Please design the turning plug of a quarter-turn vent valve. Its centre is the datum; x runs along the pipe, z up the stem.

It sits between two soft rings whose faces are hollowed to a 23 mm sphere. They touch it in bands from 7 to 8.45 mm off the pipe's axis and are squeezed by only 0.06 mm, so size and roundness matter to about 0.01 mm. The pipe's bore is 14 mm.

A stem from above drives it through a flat tang, 4.5 mm thick with faces 7.7 mm long, whose end is at z = 9. With the valve open, the tang's thickness lies along the pipe. Torque is up to 3 N·m over 90°. When shut, one atmosphere must be able to push the plug along the pipe against the inner ring, without the stem holding it back.

It works dry, about 40 times a day. 200 a year.

Soft rings squeezed by hundredths need a true, hard, smooth sphere. I turn it from brass C360, with bore and sphere in one chucking, then slot, polish and chrome it. The size is 23 ± 0.01 mm after plating.

The bore is 14 mm, the same as the pipe. Left whole, the sphere would meet the bore in a sharp edge that could scrape the rings, so the ends are cut flat at 8.8 mm from the centre. That leaves a ring 0.4 mm wide round each mouth.

The slot runs across the bore. After a quarter turn it lies along the pipe, and the ball can slide on the tang toward its seat. It is 4.9 mm wide, giving 0.4 mm of play.

Its floor is at z = 8.7. That is 0.3 mm below the tang, 1.7 mm above the bore, and 0.25 mm outside the sealing bands, so the shut valve has no leak path through the slot.

The model, in FreeCAD:

```python
"""Ball."""

import FreeCAD as App
import Part
from FreeCAD import Vector

BORE = 14
BALL_D, BALL_FACE, SLOT_W, SLOT_Z = 23, 8.8, 4.9, 8.7  # the slot stays outside the seats' bands

X_AXIS = Vector(1, 0, 0)
face_start = Vector(-BALL_FACE, 0, 0)

# the sphere's axis lies along the bore, with its seam at the bottom, clear of the slot
ball = Part.makeSphere(BALL_D / 2).rotated(Vector(0, 0, 0), Vector(0, 1, 0), 90)
ball = ball.common(Part.makeCylinder(BALL_D, 2 * BALL_FACE, face_start, X_AXIS))
ball = ball.cut(Part.makeCylinder(BORE / 2, 2 * BALL_D, Vector(-BALL_D, 0, 0), X_AXIS))

# across the bore, so that the shut ball floats onto its seat
slot = Part.makeBox(SLOT_W, BALL_D, BALL_D, Vector(-SLOT_W / 2, -BALL_D / 2, SLOT_Z))
ball = ball.cut(slot)

result = ball.removeSplitter()
Part.show(result)
```
